A latch lever in a hay carrier swings through 32 degrees on this pin, which carries up to 2.5 kN across its length.

Work from the middle of the lever. Its barrel is 63.5 mm long with a 12 mm bore. It sits between two iron knuckles whose inner faces are 33 mm from the middle and whose outer faces are 40 mm from it. The hole through them is 11.8 mm in diameter up to 34 mm from the middle, inside the second knuckle. There it narrows, with a 118 degree drill point, to 8 mm.

The lever must always fall freely under its own weight. The pin must never come out, in a damp barn where nobody will check it. Allow for 10,000 a year.

A pin that nobody checks should be riveted, but peening a plain pin can swell it and bind the lever. So this one has a shoulder: an 11.7 mm journal, then a 7.9 mm tail. The shoulder seats on the drill point in the second knuckle. Riveting pushes the pin back off that seat, so an anvil must back the head at the other end. The force runs through the journal too, but its 108 mm² is 2.2 times the tail's 49 mm². With the tail spun over, not hammered, the force stays low and only the tail is spread, into a head 11 mm across.

The journal has 0.3 mm of play in the lever's bore, so the lever falls freely. A 14 mm head holds the other end.

The tail is the thinnest section. Half the load, 1,250 N, on its 49 mm² is 26 MPa in shear.

Bending strains the journal more. With the load spread evenly along the barrel, and each knuckle bearing at its middle, 36.5 mm out, the moment is 1,250 × (36.5 − 15.9) = 25,800 N·mm. On the journal's 157 mm³ that is 164 MPa. Even soft C10C yields only at about 180 MPa, and the stiff barrel shifts the load toward the knuckles, which lowers the stress.

C10C steel is soft enough to peen, and cold heading forms head and shoulder without cutting.

CAD program (CadQuery, mm):

```python
"""Dog pin. With a tail, the pin before it is peened."""

from math import radians, tan
import cadquery as cq

PIN_HEAD_D = 14
PIN_HEAD_H = 3
PIN_PEEN_D = 11
PIN_PEEN_H = 2.5
DOG_BORE = 12
PIN_TAIL_HOLE = 8
DRILL_POINT = 118
PIN_D, PIN_HOLE, PIN_TAIL_D = DOG_BORE - 0.3, DOG_BORE - 0.2, PIN_TAIL_HOLE - 0.1
KNUCKLE_IN = 33
KNUCKLE_OUT = 40
PIN_GRIP, PIN_SEAT = KNUCKLE_OUT + 0.3, KNUCKLE_IN + 1  # the pin's shoulder sits in the drill's point, inside the far knuckle


def pin_shank(d, tail_d, head, tip):
    """A dog pin's shank: the journal, a shoulder shaped like a drill's point, and the tail."""
    shoulder = lambda across: (across / 2, -PIN_SEAT - (PIN_HOLE - across) / 2 / tan(radians(DRILL_POINT / 2)))
    return (
        cq.Workplane("XZ")
        .polyline([(0, head), (d / 2, head), shoulder(d), shoulder(tail_d), (tail_d / 2, -tip), (0, -tip)])
        .close()
        .revolve(360, (0, 0), (0, 1))
    )


def rivet_head(d, h, z):
    """A pan head that stands on z."""
    rim, crown = (d / 2, z + h * 0.6), (d / 4, z + h)
    section = (
        cq.Sketch()
        .polygon([(0, z), (d / 2, z), rim, crown, (0, z + h), (0, z)])
        .vertices(cq.NearestToPointSelector((*rim, 0)))
        .fillet(h / 3)
        .reset()
        .vertices(cq.NearestToPointSelector((*crown, 0)))
        .fillet(d / 3)
        .reset()
    )
    return cq.Workplane("XZ").placeSketch(section).revolve(360, (0, 0), (0, 1))


tail = 0

pin = pin_shank(PIN_D, PIN_TAIL_D, PIN_GRIP, PIN_GRIP + tail)
pin = pin.union(rivet_head(PIN_HEAD_D, PIN_HEAD_H, PIN_GRIP))
if not tail:
    pin = pin.union(rivet_head(PIN_PEEN_D, PIN_PEEN_H, PIN_GRIP).rotate((0, 0, 0), (1, 0, 0), 180))

result = pin
```
